Two 1/8 inch tubes enter a GL45 waste bottle through this body, which stands still while a PP collar turns round it. Heights count from the underside of the collar's shoulder. The shoulder has a 37.6 mm opening with two catches at 36 mm, 0.6 mm high, then opening at 30° to the axis; below it, thread crests leave 42.6 mm. A 3 mm rubber ring seals from -2.5 mm down to the glass, whose bore is 30 mm; its inner lip, 27.5 mm in bore and 1.1 mm thick, is to be held by a 26 x 2 mm O-ring. Two stems, 22 mm apart, enter from 9.5 mm: R1/8 thread engaged 6.5 mm, then a 118° tip, 8 to 4 mm across, ending 10.9 mm down. Stock G1/8 plugs must fit too. Clamp force reaches 360 N in use, with solvent vapour. The cap is autoclaved in steam at 121 °C with its threads loose. Make 5,000 a year.

PTFE resists the vapour and steam and slides well on PP. It can't be injection moulded, so the body is turned from rod and its ports are drilled and tapped on a mill.

- **Flange:** 42 mm turns inside the 42.6 mm crests. The shoulder bears on about 236 mm², so 360 N gives 1.5 MPa.
- **Boss:** 36.8 mm, with a 35.7 mm neck that clears the catches by 0.15 mm a side. A 15° lead spreads them on entry.
- **Spigot:** 29.2 mm, rounded at its end, centres in the neck.
- **Groove:** 27 mm across and 2.8 mm wide. Lip and O-ring need 3.1 mm, so the cord clamps the lip. This leaves 0.8 mm to the tube bores, the thinnest wall.
- **Ports:** drilled 8.8 mm to 9.5 mm deep and threaded for 8 mm, which leaves room under the tap. The 118° floor seats the stem's tip, and a 3.4 mm bore passes the tube.

The part in build123d (millimetres):

```python
"""Insert. z = 0 is the flange's sealing face."""

from math import radians, tan
from build123d import *

CATCH_LAND = 0.6
CATCH_RAMP = 30
SPIGOT_D, SPIGOT_H, SPIGOT_R = 29.2, 4, 0.8  # enters the 30 mm bore of a GL45 neck
PORT_PITCH, BORE_D = 22, 3.4  # passes 1/8 inch tube
GROOVE_D, GROOVE_W = 27, 2.8  # stretches the O-ring by 4%, and keeps it when it swells
FLANGE_D, FLANGE_T = 42, 2.5  # turns inside the thread's 42.6 crests
BOSS_D, BOSS_H, NECK_D = 36.8, 9.5, 35.7
BOSS_LEAD, BOSS_LEAD_ANGLE = 2.5, 15  # spreads the catches
EDGE = 0.3  # broken edges and corners
PIPE_D = 9.73
PIPE_DRILL = 8.8
PORT_THREAD, PORT_DEPTH, FLOOR_ANGLE = 8, 9.5, 118
MOUTH_CHAMFER = 0.2


def slope(degrees):
    return tan(radians(degrees))


INSERT_TOP = FLANGE_T + BOSS_H
NECK_RAMP = (BOSS_D - NECK_D) / 2 / slope(CATCH_RAMP)
PORTS = [(PORT_PITCH / 2, 0), (-PORT_PITCH / 2, 0)]


def corner(sketch, r, z):
    """The vertex of a half section that lies nearest to this radius and height."""
    return sketch.vertices().sort_by_distance((r, z, 0))[0]


spigot, groove, flange, neck, boss = SPIGOT_D / 2, GROOVE_D / 2, FLANGE_D / 2, NECK_D / 2, BOSS_D / 2
with BuildPart() as insert:
    with BuildSketch(Plane.XZ) as half:
        Polygon((0, -SPIGOT_H), (spigot, -SPIGOT_H), (spigot, -GROOVE_W), (groove, -GROOVE_W), (groove, 0), (flange, 0),
                (flange, FLANGE_T), (neck, FLANGE_T), (neck, FLANGE_T + CATCH_LAND), (boss, FLANGE_T + CATCH_LAND + NECK_RAMP),
                (boss, INSERT_TOP - BOSS_LEAD), (boss - BOSS_LEAD * slope(BOSS_LEAD_ANGLE), INSERT_TOP), (0, INSERT_TOP), align=None)
        fillet(corner(half, spigot, -SPIGOT_H), SPIGOT_R)
        chamfer([corner(half, flange, 0), corner(half, flange, FLANGE_T)], EDGE)
    revolve(axis=Axis.Z)
    with Locations((0, 0, INSERT_TOP)), Locations(*PORTS):
        Hole(PIPE_DRILL / 2, PORT_DEPTH)
        CounterSinkHole(PIPE_D / 2, PIPE_D / 2 + MOUTH_CHAMFER, PORT_THREAD, 90)
    with Locations((0, 0, INSERT_TOP - PORT_DEPTH)), Locations(*PORTS):
        CounterSinkHole(BORE_D / 2, PIPE_DRILL / 2, counter_sink_angle=FLOOR_ANGLE)

result = insert.part
```
